Flat lever that turns a rope brake's cam by hand. Datum: pivot axis; x right, y up, seen from the front.

- It lies between a frame plate and the cam, where 3.1 mm is free, and turns on a 12.94 mm bushing.
- Cam fixings: an M4 countersunk screw at (-16, 9.5), a 6 mm dog 2.7 mm high at (11.3, -12.1), and a 5 mm pin at (-19.7, -4.5) that passes through. The screw's head must not touch the frame plate behind.
- A spring leg of 1 mm wire crosses it 9.8 mm from the axis, at -122 degrees. It stays still while the lever turns 40 degrees clockwise.
- A plastic grip slides on from below. Its mouth is centred at (-29.2, -42), and its axis leans 2.6 degrees outward. Inside it is 21.9 mm wide, narrowing by 0.6 degrees a side, 82 mm deep, and grips a 3 mm thickness. Windows for catches lie 15 to 20 and 30 to 35 mm in.
- Hand force: 250 N, 42 mm below the mouth.
- Wet use; 20,000 a year.

Everything here lies in one plane, so a single blank of 3 mm sheet does the job. In 6061-T6 the neck above the grip sees 250 x 54 / (3 x 21.6² / 6) = 58 MPa, far below yield. The alloy also stands the wet without a coating.

The upper end follows the cam's outline. The pivot hole is 13.2 mm wide and runs out into a curved window, in which the spring's leg stays clear through the 40 degrees. The dog's hole is 6.4 mm and the pin's 5.2 mm. The screw's hole is countersunk to 9.3 mm from behind, so the head lies below the surface.

The lower end is a tang 78 mm long and 22 mm wide at the mouth. It tapers with the grip and wedges in it. Two barbs on each edge, 0.3 mm high, have a ramp toward the tip and a steep shoulder toward the mouth, so the grip goes on more easily than it comes off.

The part in FreeCAD (millimetres):

```python
"""Handle."""

import FreeCAD as App
import Part
from FreeCAD import Vector
from math import acos, asin, atan2, cos, degrees, dist, radians, sin

T = 3  # the handle's thickness; its tumbled edges are drawn square
PLATE_W = 31
BORE = 13
CAM_ROUND, CAM_HEEL = (-2, -4, 22.3), (11.1, 2.1, 8)
CAM_NOSE = (-18, 12.5, 5)
RIBS = [-15, -47, -79, -125]
SCREW = (-16, 9.5)
SCREW_SINK = 9.3
DOG_D = 6
DOG_R = 16.5
DOG = (DOG_R * cos(radians(RIBS[1])), DOG_R * sin(radians(RIBS[1])))
TRAVEL = 40  # from the handle at rest to the stop
PIN_D = 5
PIN_R = 20.2
PIN_ANGLE = degrees(acos(-(PLATE_W + PIN_D) / 2 / PIN_R)) + TRAVEL
PIN = (PIN_R * cos(radians(PIN_ANGLE)), PIN_R * sin(radians(PIN_ANGLE)))
COIL_R = 9.6
LEG_R = 2
COIL_START = -134
GRIP_AT, GRIP_SLANT = (-29.2, -42), -2.6  # middle of the mouth
TANG_W = 22
TANG_L = 78
TANG_R = 3
BARBS, BARB_H, BARB_L, BARB_R = (-15, -30), 0.3, 5, 0.2  # on both edges; they catch in windows in the grip's back
DRAFT = 0.6
SCREW_HOLE, PIN_HOLE, DOG_HOLE = 4.5, PIN_D + 0.2, DOG_D + 0.4


def frame(x, y, angle):
    """A place in the plate's plane, turned about Z."""
    return App.Placement(Vector(x, y, 0), App.Rotation(Vector(0, 0, 1), angle))


GRIP = frame(*GRIP_AT, GRIP_SLANT)


def arcs(circles):
    """Each circle of an outline with the headings (radians) at which the outline meets and leaves it."""
    headings = [atan2(b[1] - a[1], b[0] - a[0]) + asin((a[2] - b[2]) / dist(a[:2], b[:2]))
                for a, b in zip(circles, circles[1:] + circles[:1])]
    for circle, meet, leave in zip(circles, headings[-1:] + headings, headings):
        yield circle, meet, meet + (leave - meet) % radians(360 if circle[2] > 0 else -360)


def outline(circles):
    """The closed wire of an outline."""
    points = [[Vector(x + r * sin(a), y - r * cos(a), 0) for a in (meet, (meet + leave) / 2, leave)]
              for (x, y, r), meet, leave in arcs(circles)]
    edges = []
    for (start, middle, end), following in zip(points, points[1:] + points[:1]):
        edges.append(Part.Arc(start, middle, end).toShape())
        edges.append(Part.LineSegment(end, following[0]).toShape())
    return Part.Wire(edges)


def spot(location, x=0, y=0):
    point = location.multVec(Vector(x, y, 0))
    return point.x, point.y


def on_tang(side, y, r, out=0):
    """A circle that touches one tapered edge of the handle, or stands out from it, y from the grip's mouth."""
    return (*spot(GRIP * frame(side * TANG_W / 2, 0, -side * DRAFT), side * (out - r), y), r)


def barbs(side):
    """From the mouth inward: each barb's steep shoulder, its crest and the foot of its ramp."""
    return [circle for y in BARBS for circle in
            (on_tang(side, y + BARB_R, -BARB_R), on_tang(side, y - BARB_R, BARB_R, BARB_H), on_tang(side, y - BARB_L, -TANG_R))]


HANDLE_OUTLINE = [CAM_ROUND, CAM_HEEL, CAM_NOSE, (-43.2, 11.5, -20), on_tang(-1, 1, 54), *barbs(-1),
                  on_tang(-1, TANG_R - TANG_L, TANG_R), on_tang(1, TANG_R - TANG_L, TANG_R), *barbs(1)[::-1], on_tang(1, 8, -8)]
REAR_HOLE = spot(frame(0, 0, COIL_START), COIL_R, LEG_R)
LEG_ANGLE = degrees(atan2(REAR_HOLE[1], REAR_HOLE[0]))
HANDLE_HOLE = [(0, 0, BORE / 2 + 0.1), *[(*spot(frame(0, 0, LEG_ANGLE + turn), out, aside), r)
                                         for turn, out, aside, r in ((0, 7.7, -2.9, -1.5), (0, 10, 0.1, 1.5), (TRAVEL, 10, 0, 1.5))]]

handle = Part.Face(outline(HANDLE_OUTLINE)).extrude(Vector(0, 0, T))
handle = handle.cut(Part.Face(outline(HANDLE_HOLE)).extrude(Vector(0, 0, T)))
for place, diameter in ((PIN, PIN_HOLE), (DOG, DOG_HOLE), (SCREW, SCREW_HOLE)):
    handle = handle.cut(Part.makeCylinder(diameter / 2, T, Vector(*place, 0)))
handle = handle.cut(Part.makeCone(SCREW_SINK / 2, 0, SCREW_SINK / 2, Vector(*SCREW, 0)))

result = handle
Part.show(result)
```
